Two hand-turned steel shafts leave a gearbox through its right wall, and each needs a bearing there.

- Datum: the housing's outer face. The housing has a 22 mm bore, 18 mm deep, open at both ends.
- A 2 mm sheet lies on that face, with a 24.4 mm hole on the same axis. The bearing should close this hole and end flush with the sheet.
- The shaft is 15.93 mm in diameter, hardened and ground. Its shoulder, 19 mm or more in diameter, runs 18.3 mm inside the datum and may touch the bearing's inner end.
- Radial load: about 1.2 kN at work, up to 5 kN when someone forces the crank against a stop.
- Speed: about one turn a second, greased at assembly. Wash water reaches the outside.
- Needed: 6,000 a year.

Slow turning under high load with little grease suits phosphor bronze. A ball bearing of this bore would not fit in 22 mm and would need its own seal against wash water.

Before pressing, the bore is 16 mm, 0.07 mm over the shaft. It runs the full 20 mm, so 5 kN gives 5,000 / (16 × 20) = 16 MPa and the working load under 4 MPa.

The body is 22.05 mm for a press fit in the 22 mm bore and 18 mm long, so its end meets the shaft's shoulder with 0.3 mm of play. A 0.5 mm lead-in starts it straight in the press. The collar sets the depth. At 24 mm in diameter and 2 mm thick it also fills the hole in the sheet and ends flush, which saves a separate cover ring. The whole piece is turned from bar.

CAD program (CadQuery, mm):

```python
"""Shaft bush."""

import cadquery as cq

PLATE_T = 2  # the sheet on the housing's outer face
BORE, SEAT, LENGTH, COLLAR, THICK, PRESS = 16, 22, 18, 24, PLATE_T, 0.05  # its collar closes the hole in the sheet
LEAD_IN = 0.5

seat, bore, collar, end = (SEAT + PRESS) / 2, BORE / 2, COLLAR / 2, -LENGTH

result = (
    cq.Workplane("XZ")
    .polyline([
        (bore, end),
        (seat - LEAD_IN, end),
        (seat, end + 2 * LEAD_IN),
        (seat, 0),
        (collar, 0),
        (collar, THICK),
        (bore, THICK),
    ])
    .close()
    .revolve(360, (0, 0, 0), (0, 1, 0))
)
```
